We need the toothed-belt wheel that turns the outermost of three nested shafts in a robot's forearm. It runs at 1:1 from a motor 132.5 mm to the side, at up to 5,400 rpm with 17 N m at peak.

Datum is the wheel's rear face, z forward. The belt is 565-5M-15 with round teeth, on 60 teeth, its middle at z = 10. The motor's pinion has no flanges. The shaft is a 45 mm tube that starts at z = 10, with a round-ended key 6 wide and 18 long centred at z = 25, standing out 1.5 mm. A bearing 47 mm outside and 9 mm wide, for the next shaft inward, sits in the wheel's rear end.

Another bearing's inner ring faces the wheel at z = 40. As the forearm warms they close up by 0.4 mm and must not touch. A screwdriver hole in the casing points at z = 29. Room is 130 mm across. Dry; 60 a year.

Here the wheel alone guides the belt, and it is also a bearing housing. I turn it from C45 and zinc plate it.

At 60 a year I avoid a special hob. Sixty 3.3 mm holes are drilled on a 93.25 mm circle. The rim is then turned down to 94.35 mm, which opens them into round grooves. This is done only between z = 1.5 and 18.5, so flanges 102 mm across remain on both sides of a 17 mm track.

The rear counterbore, 46.98 mm and 9 mm deep, presses on the inner shaft's bearing. A 45 mm bore follows for the tube. The key carries 17 N m / 22.5 mm = 756 N on the 12 × 1.5 mm between its round ends, or 42 MPa.

The hub is 68 mm across, which gives an M6 set screw 11.5 mm of thread at z = 29, under the casing's hole. The nose ends at z = 39 and keeps 0.6 mm of gap when warm.

The model, in CadQuery:

```python
"""A4 wheel."""

import math
import cadquery as cq

LEAD = 0.5
TIGHT = 0.02
KEY_PLAY = 0.2
KEY = (6, 4, 2.5)  # width, height, depth; the thin tube takes the low 6 mm key
BELT_PITCH, BELT_GROOVE = 5, 3.3  # 5M belts and their wheels
WRIST_TEETH = 60
WRIST_FACE = 20
WHEEL_D, WHEEL_FLANGE = 102, 1.5  # the wheels' flanges guide the belts
TRACK_D = WRIST_TEETH * BELT_PITCH / math.pi - 1.14
SET_SCREW_Z = 29
A4_WHEEL = [
    (47 - TIGHT + 2 * LEAD, 0),
    (WHEEL_D - 2 * LEAD, 0),
    (WHEEL_D, LEAD),
    (WHEEL_D, WRIST_FACE - LEAD),
    (WHEEL_D - 2 * LEAD, WRIST_FACE),
    (68, WRIST_FACE),
    (68, 38 - LEAD),
    (68 - 2 * LEAD, 38),
    (52, 38),
    (52, 39),
    (45 + 2 * LEAD, 39),
    (45, 39 - LEAD),
    (45, 9),
    (47 - TIGHT, 9),
    (47 - TIGHT, LEAD),
]  # diameter, z; its nose stands off the bearing, as the warm forearm grows

d = 45

wheel = (
    cq.Workplane("XZ")
    .polyline([(across / 2, z) for across, z in A4_WHEEL])
    .close()
    .revolve(360, (0, 0, 0), (0, 1, 0))
)

track = (
    cq.Workplane("XY", origin=(0, 0, WHEEL_FLANGE))
    .circle(WHEEL_D / 2 + 1)
    .circle(TRACK_D / 2)
    .extrude(WRIST_FACE - 2 * WHEEL_FLANGE)
)
wheel = wheel.cut(track)

grooves = (
    cq.Workplane("XY")
    .polarArray((TRACK_D - 1.1) / 2, 0, 360, WRIST_TEETH)
    .circle(BELT_GROOVE / 2)
    .extrude(WRIST_FACE)
)
wheel = wheel.cut(grooves)

width, high, sunk = KEY
keyway = cq.Workplane("XY").box(
    d / 2 - sunk + high + KEY_PLAY, width, 39, centered=(False, True, False)
)
wheel = wheel.cut(keyway)

set_screw = cq.Workplane("XZ").center(0, SET_SCREW_Z).circle(6 / 2).extrude(40)
wheel = wheel.cut(set_screw)

result = wheel
```
